- Middle length of an underwater vehicle's pressure hull, 150 mm outside, 290 mm between the neighbouring tubes. Datum: its aft end.
- Both ends: an aluminium joint ring is bonded in. It reaches 28 mm in at 141.9 mm across, with a 3 mm O-ring 20 mm from the end. Its middle rib, 145 mm across, stands 2 mm into the tube.
- Three M4 screws enter from outside at 114 mm, at 120°, 180° and 240° from the top. They hold two sonar bars and a keel, and reach 6 mm in. No leak path is wanted here.
- A chassis with ribs 127 mm across slides through the hull at assembly, and must not catch.
- 1 MPa outside, sea water; dry inside.
- 20 vehicles a year, one in each.

Outside pressure and three screws that must not leak decide this tube. It is 6061-T6 with a 4 mm wall. That collapses at 69,000 x 4³ / (3.56 x 73³) = 3.2 MPa, three times the load, and the hoop stress is 19 MPa.

A 4 mm wall is too thin for blind threads. At the screws I leave a frame 16 mm long where the bore narrows to 128 mm and the wall is 11 mm. The drilled holes end 1.6 mm short of the inside, so no seal is needed. Cones of 30° on both sides of the frame lead the chassis through, with 0.5 mm to spare all round.

Each end is bored to 142 mm for the joint ring, with a recess for its rib and a short cone that eases the O-ring in.

The tube is bored from both ends of thick-walled stock, frame included. It is painted outside.

The part in build123d (millimetres):

```python
"""Mid tube."""

import math
from typing import NamedTuple
from build123d import *

def tan(degrees):
    return math.tan(math.radians(degrees))


class Holes(NamedTuple):
    """A pattern of like holes. Each runs from its place along -Z of that place."""

    places: list
    d: float
    depth: float
    pitch: float = 0  # tapped: d and depth are those of the thread
    sink: float = 0  # diameter of a 90 degree countersink
    reamed: bool = False
    blind: bool = False

    @property
    def drilled(self):
        return self.depth + (1.6 * self.pitch if self.blind else 0)


def radial(x, r, angles):
    """Places on a cylinder about X, looking outward."""
    return [Pos(x, 0, 0) * Rot(a, 0, 0) * Pos(0, 0, r) for a in angles]


HULL_R = 75
MID_TUBE_X = 860
FORE_TUBE_X = 1150
EDGE = 0.3  # chamfer at each seam
SEAT_R = 71
RELIEF, RELIEF_L, LEAD_IN = 0.8, 10, 2.2  # at each end a cone of 20 degrees eases the O-ring in


def socket_mouth(seam, way):
    return [(seam, SEAT_R + RELIEF + EDGE), (seam + way * EDGE, SEAT_R + RELIEF), (seam + way * RELIEF_L, SEAT_R + RELIEF), (seam + way * (RELIEF_L + LEAD_IN), SEAT_R)]


def lip(seam, way):
    return [(seam, HULL_R - EDGE), (seam + way * EDGE, HULL_R)]


SONAR_ANGLES, SONAR_SCREW_XS = (120, 240), (492, 974)  # each sonar bar is screwed to the tail ring and to the mid tube
KEEL_SCREW_XS = (730, 766, SONAR_SCREW_XS[1], 1416)
FRAME_R = 64
MID_FRAME = (966, 982)
FRAME_THREAD = 7.3
JOINT_RIB_R = 72.5
JOINT_RIB_W = 4
FRAME_RAMP = 12


def tube_end(seam, way, frame_x, bonded):
    """Bore of a hull tube from one end to its frame."""
    rib = seam + way * (JOINT_RIB_W / 2 + 0.05)
    mouth = [(seam, JOINT_RIB_R + 0.1), (rib, JOINT_RIB_R + 0.1), (rib, SEAT_R + RELIEF), (rib + way * LEAD_IN, SEAT_R)] if bonded else socket_mouth(seam, way)
    return mouth + [(frame_x - way * FRAME_RAMP, SEAT_R), (frame_x, FRAME_R)]


def tube_outline(start, end, frame, bonded):
    outside = lip(0, 1) + lip(end - start, -1)[::-1]
    return outside, tube_end(0, 1, frame[0] - start, bonded[0]) + tube_end(end - start, -1, frame[1] - start, bonded[1])[::-1]


def frame_threads(start, end):
    """Blind holes for the sonar bars and the keel rail that fall on one tube."""
    sonar = [p for x in SONAR_SCREW_XS if start < x < end for p in radial(x - start, HULL_R, SONAR_ANGLES)]
    keel = [p for x in KEEL_SCREW_XS if start < x < end for p in radial(x - start, HULL_R, [180])]
    return Holes(sonar + keel, 4, FRAME_THREAD, 0.7, blind=True)


MID_TUBE = tube_outline(MID_TUBE_X, FORE_TUBE_X, MID_FRAME, (True, True))
MID_TUBE_HOLES = [frame_threads(MID_TUBE_X, FORE_TUBE_X)]


def half_section(outside, inside=()):
    """The half section of a turned piece: its outside from aft to fore, closed by its inside or by the axis."""
    points = list(outside) + (list(inside)[::-1] or [(outside[-1][0], 0), (outside[0][0], 0)])
    with BuildSketch() as section:
        with BuildLine():
            for a, b in zip(points, points[1:] + points[:1]):
                if len(b) > 2:
                    RadiusArc(a[:2], b[:2], b[2])
                elif a[:2] != b[:2]:
                    Line(a[:2], b[:2])
        make_face()
    return section.sketch


def hole_shape(holes):
    """What one hole takes away, with its countersink and, under a blind thread, the tap drill's hole."""
    r, core, proud = holes.d / 2, (holes.d - holes.pitch) / 2, 1.5
    mouth = [(holes.sink / 2 + proud, proud), (r, r - holes.sink / 2)] if holes.sink else [(r, proud)]
    floor = [(r, -holes.depth), (core, -holes.depth), (core, -holes.drilled)] if holes.blind and holes.pitch else [(r, -holes.depth)]
    with BuildPart() as hole:
        with BuildSketch(Plane.XZ):
            Polygon((0, proud), *mouth, *floor, (0, -holes.drilled - (core / tan(59) if holes.blind else 0)), align=None)
        revolve(axis=Axis.Z)
    return hole.part


def drill(*patterns):
    for holes in patterns:
        shape = hole_shape(holes)
        with Locations(*holes.places):
            add(shape, mode=Mode.SUBTRACT)


with BuildPart() as tube:
    revolve(half_section(*MID_TUBE), Axis.X)
    drill(*MID_TUBE_HOLES)

result = tube.part
```
